We need the sensing element of a 0 to 1 MPa dial gauge: a curved tube whose free end moves with pressure. Positions are from the dial's centre, seen from the front.

The fixed end is soldered into a brass socket, 2.6 mm left and 36.6 below, heading left and 15 degrees upward; the socket holds about 4.6 mm of it. The free end finishes 34.7 right and 11.9 above, pointing right and 60 degrees downward, in a soldered cup that laps it by 2.9 mm. An eye on that cup, 5.7 mm beyond the tube's end, must rise 4.2 to 5.7 mm at full scale.

The movement fills a 31 mm radius inside; the case leaves 46 mm outside. Front to back there are 16 mm.

It sees water to 150 °C and air from -50 to 150 °C, 0.6 MPa steadily and 1.25 briefly, and must spring back each time. Yearly need: 200,000.

The tube is a spring as well as a pressure vessel, so I take hard-drawn phosphor bronze, which also stands water and solders well. A flat-oval section, 14 × 3 mm with a 0.5 mm wall, opens its curve as pressure rounds it.

Heat is its weak spot. Handbooks keep phosphor bronze springs below about 100 °C; held at 0.6 MPa and 150 °C, the tube would creep and no longer spring back fully. As drawn it misses that need. Hot lines must reach the gauge through a siphon or a length of bare pipe, where the still water or air cools below 100 °C before it meets the tube.

Bent to 36 mm radius, it runs between movement and case and turns through 225 degrees from one given end to the other. I estimate 5.5 degrees of opening at 1 MPa, with 210 MPa in the wall; both need testing. The end swings about a point 51 mm from the eye, so the eye rises 51 × 0.096 = 4.9 mm, in the middle of the range asked for.

The radius is twelve times the tube's depth, gentle enough for rolling. Both ends stay straight for 7 mm, because a curved end would not fit the straight slot and cup with an even solder gap.

The part in build123d (millimetres):

```python
"""Bourdon tube."""

from build123d import *

TUBE_R, TUBE_DEPTH, TUBE_WIDTH, TUBE_WALL, TUBE_EDGE_R = 36, 3, 14, 0.5, 1.45
ROOT_ANGLE = 255
TUBE_ARC = 225
TUBE_LEAD = 7
ROOT = Rot(Z=ROOT_ANGLE) * Pos(TUBE_R, TUBE_LEAD) * Rot(X=90)
TIP = Rot(Z=ROOT_ANGLE - TUBE_ARC) * Pos(TUBE_R, -TUBE_LEAD) * Rot(-90, 0, 180)

with BuildPart() as tube:
    with BuildLine():
        arc = CenterArc((0, 0), TUBE_R, ROOT_ANGLE, -TUBE_ARC)
        Line(ROOT.position, arc @ 0)
        Line(arc @ 1, TIP.position)
    with BuildSketch(Plane(ROOT)):
        RectangleRounded(TUBE_DEPTH, TUBE_WIDTH, TUBE_EDGE_R)
        offset(amount=-TUBE_WALL, mode=Mode.SUBTRACT)
    sweep()

result = tube.part
```
